This arm carries the bending tail strip of a robotic fish and brings current out to it. Datum: the package's flat rear wall, on the tail's axis; x aft, y to starboard, in mm.

- Wall: bore 6.4 across and 6 deep, M2 threads at y = ±8.
- Strip: 8 high, 0.3 thick, gripped from x = 40 to 50, slid in from astern. It can't be drilled.
- Loose jaw to port: 26 long from x = 25, 8 high, 4.1 thick, its face at y = −0.45. Its M2 x 10 screws come from starboard at x = 29 and 36 and need 4 of thread.
- Contact clip, 0.3 thick, wraps a nose 2.5 thick; its outer leg is 4 long. The loose jaw carries another, with a silicone cushion behind it that presses clips and strip together.
- Two terminal pins: shank 0.6 x 9, cup 1.3 x 3. Their joints outside must be reachable.
- No water may pass into the package.
- Knocks of 20 N at x = 50, sideways or down.
- Five a year.

Foot, arm and fixed jaw are one print in tough resin, made on edge so that the gripping face and seal groove carry no supports.

The heel fills the space between the jaw's face and the screw heads: 6 mm thick, which leaves 4 mm of screw for the jaw. A side knock gives 20 × 21 / (5.6 × 6² / 6) = 12.5 MPa at the forward hole. Ahead of the heel the arm widens to 10 mm through a 4 mm cove, and it deepens toward the foot.

The strip runs over a ledge and under a lip until it meets the heel's end, so it is located without a hole. The nose thins to 2.5 mm for the clip.

A 6 mm spigot enters the wall. Round it a groove 1.2 mm deep squeezes a 1.5 mm O-ring by a fifth. Each pin has its own potting pocket, 1.8 mm across, with a wall between them. They end in a well that is open above, where the joints can be reached.

CAD program (build123d, mm):

```python
"""Clamp support. Foot, arm and fixed jaw in one; its origin lies on the package's rear wall, on the tail's axis.

The strip slides in from astern, between ledge and lip, until it meets the end of the heel. The ledge also carries the jaw.
A knock of 20 N on its nose gives 10 MPa in the heel, which is 6 thick, and under 20 at the cove and the screws' holes."""

from build123d import *

FIT, PLAY = 0.1, 0.3  # a side: in a seat that locates, and round what only needs room
LEAD_IN = 0.4
PACK_REAR = 121
STRIP_T = 0.3
STRIP_X, GRIP = 161, 10
TAIL_ROOT = STRIP_X + GRIP
CLAMP_H, NOSE_T, JAW_X, JAW_NOSE = 8, 2.5, 146, 1
JAW_T, CHEEK_T = 4.1, 5.1  # the loose jaw, which holds two diameters of thread, and the fixed one
CONTACT_T = 0.3
CONTACT_RETURN = 4
JAW_STEP = JAW_NOSE + CONTACT_RETURN + PLAY  # length of the thin noses that the contacts wrap
JAW_Y = STRIP_T / 2 + CONTACT_T  # the jaws' inner faces
ARM_Y = JAW_Y + CHEEK_T
COVE_R, TAPER_X, ARM_DROP = 4, 159.5, 2.5  # the arm blends into its heel, tapers to its nose and deepens toward its foot
CLAMP_SCREW_XS = (150, 157)  # both ahead of the strip, on the support's heel
LEDGE_T, LEDGE_Y, LIP_L, LIP_Y = 1, -2, 3, 0.8  # the strip lies on the ledge and under the lip
FOOT_T, FOOT_W, FOOT_H, FOOT_SCREW_Y = 4, 21.5, 14, 8
RING_BORE, RING_CORD, RING_GROOVE = 7, 1.5, 1.2  # O-ring in the foot, squeezed by a fifth
SPIGOT_D, SPIGOT_L = 6, 4
FEED_PIN_D = 0.6
LEAD_Y, POTTING_D, POTTING_L = 1.2, 1.8, 7  # each pin has a pocket of its own in the spigot
WELL_X, WELL_L, WELL_W, WELL_FLOOR, WELL_RAMP = 129, 7.5, 5, -1.5, 5.5  # open above: the pins end here, and the contacts' leads climb out
M2_FREE = 2.4
UP = (Align.CENTER, Align.CENTER, Align.MIN)
AFT = (0, 90, 0)

jaw, stop, root, nose = (x - PACK_REAR for x in (JAW_X - FIT, STRIP_X, TAIL_ROOT, TAIL_ROOT + JAW_NOSE))
thin, step, half, flank, shoulder = JAW_Y + NOSE_T, nose - JAW_STEP, CLAMP_H / 2, -JAW_Y - JAW_T, jaw - COVE_R
with BuildSketch() as plan:
    with BuildLine():
        Polyline(
            (jaw, -JAW_Y), (stop, -JAW_Y), (stop, JAW_Y), (nose, JAW_Y), (nose, thin), (step, thin),
            (TAPER_X - PACK_REAR, ARM_Y), (0, ARM_Y), (0, flank), (shoulder, flank), (shoulder, -JAW_Y - COVE_R),
        )
        RadiusArc((shoulder, -JAW_Y - COVE_R), (jaw, -JAW_Y), COVE_R)
    make_face()
    fillet(plan.vertices().group_by(Axis.X)[-1], JAW_NOSE)
    fillet(plan.vertices().filter_by_position(Axis.X, stop, stop).sort_by(Axis.Y)[-1], PLAY)
with BuildSketch() as sole:
    with BuildLine():
        Polyline((jaw, LEDGE_Y), (nose, LEDGE_Y), (nose, thin), (step, thin), (TAPER_X - PACK_REAR, ARM_Y), (0, ARM_Y), (0, flank), (shoulder, flank))
        TangentArc((jaw, LEDGE_Y), (shoulder, flank), tangent=(-1, 0))
    make_face()
with BuildPart() as support:
    with BuildSketch(Plane.XZ):  # the arm's underside and the ledge
        Polygon((0, -half), (0, -half - ARM_DROP), (jaw, -half - LEDGE_T), (root - LEDGE_T, -half - LEDGE_T), (root - PLAY, -half - PLAY), (root - PLAY, -half), align=None)
    extrude(amount=FOOT_W, both=True)
    extrude(sole.sketch, amount=CLAMP_H, both=True, mode=Mode.INTERSECT)
    extrude(plan.sketch, amount=half, both=True)
    with BuildSketch(Plane.XZ.offset(-LIP_Y)):  # lip
        Polygon(
            (stop - LIP_L, half), (stop, half), (stop, half + FIT), (stop + LIP_L - LEAD_IN, half + FIT),
            (stop + LIP_L, half + FIT + LEAD_IN), (stop + LIP_L, half + LEDGE_T), (stop - LIP_L + LEDGE_T, half + LEDGE_T), align=None,
        )
    extrude(amount=LIP_Y + JAW_Y)
    with BuildSketch(Plane.YZ):
        RectangleRounded(FOOT_W, FOOT_H, 6)
    extrude(amount=FOOT_T)
    with BuildSketch(Plane.YZ):
        Circle(SPIGOT_D / 2)
    extrude(amount=-SPIGOT_L)
    chamfer(support.faces().sort_by(Axis.X)[0].edges(), LEAD_IN)
    with BuildSketch(Plane.YZ):  # groove for the O-ring
        Circle(RING_BORE / 2 + 1.35 * RING_CORD)
        Circle(RING_BORE / 2, mode=Mode.SUBTRACT)
    extrude(amount=RING_GROOVE, mode=Mode.SUBTRACT)
    with BuildSketch(Plane.YZ):
        with Locations((FOOT_SCREW_Y, 0), (-FOOT_SCREW_Y, 0)):
            Circle(M2_FREE / 2)
    extrude(amount=FOOT_T, mode=Mode.SUBTRACT)
    well = WELL_X - PACK_REAR
    with Locations(*[Location((-SPIGOT_L, side * LEAD_Y, 0), AFT) for side in (1, -1)]):  # a pocket for each feed pin, and its hole in the wall behind
        Cylinder(POTTING_D / 2, POTTING_L, align=UP, mode=Mode.SUBTRACT)
        Cylinder(FEED_PIN_D / 2 + FIT, SPIGOT_L + well, align=UP, mode=Mode.SUBTRACT)
    with BuildSketch(Plane.XZ):
        Polygon((well, WELL_FLOOR), (well + WELL_L, WELL_FLOOR), (well + WELL_L + WELL_RAMP, half), (well, half), align=None)
    extrude(amount=WELL_W / 2, both=True, mode=Mode.SUBTRACT)
    with BuildSketch(Plane.XZ):
        with Locations(*[(x - PACK_REAR, 0) for x in CLAMP_SCREW_XS]):
            Circle(M2_FREE / 2)
    extrude(amount=ARM_Y, both=True, mode=Mode.SUBTRACT)

result = support.part
```
